A piston rod drives a gripper's jaws through this cross pin. Datum: its middle, y along its axis, z up.

- Rod end: 12 H7 eye, 13 mm thick, centred at y 0. Grease enters from its side at y 0.
- Four rollers, 12 H6 bore and 6 mm long, turn on the pin at y ±9.7 and ±15.8. All need grease.
- Each roller presses with up to 4,350 N along x, the outer two against the inner two. A smaller part of their load comes from below; while clamping, none presses on the top.
- A guide shoe at each end covers |y| 18.9 to 25.3. It must not turn on the pin or move further in, and slides on by hand.
- Shoe bore: 12 mm with a flat 4.55 mm above the axis.
- Walls at y ±25.5.
- 500 a year, in metal dust.

Rollers turn under load right on the surface, so the pin is turned from 16MnCr5, case-hardened to 60 HRC and ground to 11.97 mm. Its 50 mm length keeps the ends 0.5 mm off the walls.

Grease is the main shaping task. A ring groove at the middle takes it from the eye at any angle. A way 2 mm wide and 0.5 deep then carries it along the pin to all four rollers and ends before the shoes. It has to lie on top, where no roller presses while clamping.

The end flats see to that. Cut 4.5 mm from the axis on the same side as the way, they fix its direction through the shoes. The shoes also fit upside down, so pin and shoes must go in with the flats on top. The step where each flat begins, at y ±18.9, stops the shoe and leaves the rollers free.

The weakest section is the ring groove, 10.6 mm across. The rollers bend it with 4,350 × 6.1 = 26.5 N m, or about 230 MPa.

The model, in build123d:

```python
"""Cam pin. Grease from the rod end's nipple runs round its middle and along it to all four rollers; flats in the shoes keep that way on the unloaded side. Here the pin's axis is z, and y points up."""

from build123d import *

BODY_EDGE = 0.5
JAW_T = 6
RING_T, SIDE_PLAY = 6.5, 0.1
INNER_Y = RING_T + 2 * SIDE_PLAY + JAW_T / 2
OUTER_Y = INNER_Y + JAW_T + SIDE_PLAY
PACK_Y = OUTER_Y + JAW_T / 2 + SIDE_PLAY  # where the shoes begin
CAM_PIN_D = 11.97
CAM_PIN_L = 50
PIN_FLAT = 4.5
GREASE_RING_R, GREASE_RING_D, GREASE_WAY_W, GREASE_WAY_DEEP, GREASE_WAY_L = 1.5, 10.6, 2, 0.5, 2 * OUTER_Y

with BuildPart() as pin:
    Cylinder(CAM_PIN_D / 2, CAM_PIN_L)
    chamfer(pin.edges().filter_by(GeomType.CIRCLE), BODY_EDGE)
    Torus(GREASE_RING_D / 2 + GREASE_RING_R, GREASE_RING_R, mode=Mode.SUBTRACT)
    with BuildSketch(Plane.ZX.offset(CAM_PIN_D / 2 - GREASE_WAY_DEEP)):
        SlotCenterToCenter(GREASE_WAY_L, GREASE_WAY_W)
    extrude(amount=GREASE_WAY_W, mode=Mode.SUBTRACT)
    with Locations((0, PIN_FLAT, PACK_Y), Location((0, PIN_FLAT, -PACK_Y), (0, 180, 0))):
        Box(CAM_PIN_D, CAM_PIN_D, CAM_PIN_D, align=(Align.CENTER, Align.MIN, Align.MIN), mode=Mode.SUBTRACT)

result = pin.part
```
